A slipper clutch sits on the motor of a model crawler, and this shaft carries it. All positions count from the motor's face. The motor's shaft is 3.175 mm thick, ends at 16 mm, and has a flat 1.3 mm from its axis; its nose reaches 4.5 mm. A pinion with a 5.1 mm bore turns loose on our shaft from 12.5 to 19.9 mm and needs a shoulder at its front end; its hollow bell reaches back to 41.3 mm. Behind a lining comes a pressure plate, from 39.5 to 53.3 mm, which must turn with the shaft but slide along it. Then follow a spring, up to 63.3 mm, a washer and an M4 lock nut. The spring pulls with 45 N, and the clutch slips at 0.1 N m, at up to 12,000 rpm. Up to 7.3 mm we turn in a 13.1 mm bore; from 12.8 mm a gear passes 4.8 mm from the axis. A key can reach in from above at 10 mm. 4,000 a year.

The shape is a long pin with a head, but it also needs a bore, a cross hole and a flat, so I have it turned from 9 mm 42CrMo4 bar on a sliding-head lathe and roll its M4 thread. Heading it from wire would save about 20 g of steel a piece. At 4,000 a year that is some 80 kg, too little to pay for the dies.

The head is 9 mm across and runs from 5.8 to 12.5 mm: clear of the motor's nose, inside the bore, and finished before the passing gear. Its rear face is the pinion's shoulder. A 3.2 mm bore, 11 mm deep, takes the motor's shaft, and an M3 set screw in the head bears on that shaft's flat where the key can reach it. The flat is 1.8 mm wide, so it pushes on the screw at most 0.9 mm from the axis. At 0.1 N m the screw only has to hold about 110 N.

The body is 5 mm thick, ground where the pinion turns. A flat drives the pressure plate. It lies 2.05 mm from the axis, just above the M4 thread's 2 mm radius, so the plate slides on over the thread. Where the bore runs under the 5 mm body, 0.9 mm of wall remains; the torque puts 5 MPa on it. The shaft is hardened to 44 HRC.

The model, in FreeCAD:

```python
"""Slipper shaft, drawn along z. The motor's face lies at z = -61.3, and +x is up."""

import FreeCAD as App
import Part
from FreeCAD import Vector

LEAD_IN = 0.3
SHAFT_D = 5
PLATE_X = (-61, -54)
CASE_END = -8
MOTOR_X = PLATE_X[0] - 0.3
SLIPPER_PAD_X = (-20, -19)
SLIPPER_SPRING = (8, 1.1, 10)  # across, wire, fitted length
FIRST_X = (-48.5, -43.5)


def spin(profile):
    """Revolves a half section of (radius, place along the axis) about z."""
    points = [Vector(r, 0, z) for r, z in profile]
    face = Part.Face(Part.makePolygon(points + points[:1]))
    return face.revolve(Vector(0, 0, 0), Vector(0, 0, 1), 360)


def shaft(profile):
    """Revolves a turned outside, given from one end to the other, about z."""
    return spin([(0, profile[0][1]), *profile, (0, profile[-1][1])])


MOTOR_SHAFT = (3.175, MOTOR_X + 16)
MOTOR_TEETH_X = (FIRST_X[0] - 0.3, FIRST_X[1] + 0.5)
SLIPPER_HEAD, SLIPPER_NUT_X = (PLATE_X[1] - 1.5, MOTOR_TEETH_X[0]), CASE_END + SLIPPER_SPRING[2]
SLIPPER_END, SLIPPER_FLAT = SLIPPER_NUT_X + 7, (SLIPPER_PAD_X[0] - 2.5, SLIPPER_NUT_X - 2)
SLIPPER_KEY = 2.05  # the flat lies just above the nut's thread
SLIPPER_SHAFT = [(4.2, SLIPPER_HEAD[0]), (4.5, SLIPPER_HEAD[0] + 0.3), (4.5, SLIPPER_HEAD[1]), (SHAFT_D / 2, SLIPPER_HEAD[1]), (SHAFT_D / 2, SLIPPER_NUT_X - 2.8), (1.8, SLIPPER_NUT_X - 2.1), (1.8, SLIPPER_NUT_X - 1.4),
                 (2, SLIPPER_NUT_X - 1.2), (2, SLIPPER_END - 0.5), (1.5, SLIPPER_END)]
SLIPPER_BORE = (3.2, MOTOR_SHAFT[1] + 0.8)
PINION_SCREW_X = FIRST_X[0] - 2.8


def make_slipper_shaft():
    """It is fast on the motor's shaft, and carries the pinion, the lining, the pressure plate, the spring and the nut."""
    slipper = shaft(SLIPPER_SHAFT)
    flat = Part.makeBox(5, 10, SLIPPER_FLAT[1] - SLIPPER_FLAT[0], Vector(SLIPPER_KEY, -5, SLIPPER_FLAT[0]))
    d, floor = SLIPPER_BORE
    bore = spin([(0, SLIPPER_HEAD[0]), (d / 2 + LEAD_IN, SLIPPER_HEAD[0]), (d / 2, SLIPPER_HEAD[0] + LEAD_IN), (d / 2, floor), (0, floor + 0.9)])
    screw_hole = Part.makeCylinder(3 / 2, 5, Vector(0, 0, PINION_SCREW_X), Vector(1, 0, 0))
    return slipper.cut(flat).cut(bore).cut(screw_hole)


result = make_slipper_shaft()
Part.show(result)
```
